Between the moving blade rows of a turbomolecular pump, fixed vanes hand gas down to the next row; this part is half of one such ring of vanes, and 4,000 are needed a year. The rotor is one piece and already in place, so the part must go in from the side. Taking its underside as zero, the row below ends at −1 mm and the row above starts at +5 mm; their blades run from 68 to 100 mm diameter, those above slanting at 42°, top edges leading clockwise, and the drum between them is 58 mm across. Rings clamp the rim between 101.4 and 106.9 mm diameter, inside a skirt of 107 mm bore, and gas must not slip back up past the blade tips.

At 4,000 a year a stamping die pays, so I make the half from 0.5 mm aluminium 5052 sheet, which is soft enough to lance and bend. Each of the 22 vanes is cut on three sides and bent up by 35° from a 1 mm spoke, against the slant of the blades. The spokes are twice as wide as the sheet is thick, so they survive the die.

The vanes rise to 3.7 mm, which leaves about 1.3 mm to the row above and 1 mm below. Lancing removes no strip of metal, so no slot opens round a vane beyond the die's 0.03 mm clearance.

The vanes stop just inside 100 mm diameter. From there the rim is whole and covers the gap outside the blade tips. The eye clears the drum by 0.8 mm, and the outside is 106.7 mm, 0.15 mm clear of the skirt all round. The straight edge stands back 0.05 mm, so two halves never bind.

CAD program (build123d, mm):

```python
"""Upper stator half."""

from collections import namedtuple
from math import cos, radians, tan
from build123d import *

Stage = namedtuple("Stage", "blades angle height root pitch vane")
UPPER = Stage(blades=54, angle=42, height=3, root=34, pitch=9, vane=35)
MIDDLE = Stage(blades=40, angle=30, height=3, root=34, pitch=8, vane=25)
LOWER = Stage(blades=28, angle=18, height=2.8, root=38, pitch=6.7, vane=14)
ROTOR_D = 100
DRUM_D = 58
DRUM_GAP = 0.8
NEST_D = 107
SHEET, BEND_R, BEND_K, LANCE = 0.5, 0.5, 0.38, 0.03  # the vanes are lanced, which leaves only the die's clearance round them
DISC_R, DISC_EYE, DISC_SPLIT = NEST_D / 2 - 0.15, DRUM_D / 2 + DRUM_GAP, 0.05
VANE_PITCH, VANE_TIP, VANE_INSET, SPOKE = 8, ROTOR_D / 2 - 0.5, 2, 1  # the disc's whole rim covers the blades' tip gap
VANE_ANGLES = [-87 + VANE_PITCH * i for i in range(22)]


def vane_outline(stage, inset=0):
    """The flat vane, from one spoke's edge, on the x axis, to the next spoke and back."""
    ends = stage.root - VANE_INSET + inset, VANE_TIP - inset
    inner, outer = [(x, x * tan(radians(VANE_PITCH)) - SPOKE / cos(radians(VANE_PITCH)) - inset) for x in ends]
    return [(ends[0], 0), inner, outer, (ends[1], 0)]


def bend_allowance(stage):
    return radians(stage.vane) * (BEND_R + BEND_K * SHEET)


def make_stator_half(stage):
    _, (inner, inner_w), (outer, outer_w), _ = vane_outline(stage, LANCE)
    bend_axis, allowance = Axis((0, 0, SHEET + BEND_R), (1, 0, 0)), bend_allowance(stage)
    with BuildPart() as vane:  # bent up from a spoke, not twisted between two webs
        with BuildSketch():
            Polygon((inner, 0), (outer, 0), (outer, outer_w - allowance), (inner, inner_w - allowance), align=None)
        extrude(amount=SHEET)
        vane.part = vane.part.rotate(bend_axis, stage.vane)
        with BuildSketch(Plane.XZ), Locations((inner, 0)):
            Rectangle(outer - inner, SHEET, align=Align.MIN)
        revolve(axis=bend_axis, revolution_arc=stage.vane)
    places = [Rot(0, 0, angle) for angle in VANE_ANGLES]
    with BuildPart() as half:
        with BuildSketch():
            Circle(DISC_R)
            Circle(DISC_EYE, mode=Mode.SUBTRACT)
            split(bisect_by=Plane.YZ.offset(DISC_SPLIT))
            with Locations(*places):
                Polygon(*vane_outline(stage)[::-1], align=None, mode=Mode.SUBTRACT)
        extrude(amount=SHEET)
        with Locations(*places):
            add(vane.part)
    return half.part


result = [make_stator_half(stage) for stage in (UPPER, MIDDLE, LOWER) if stage == UPPER][0]
```
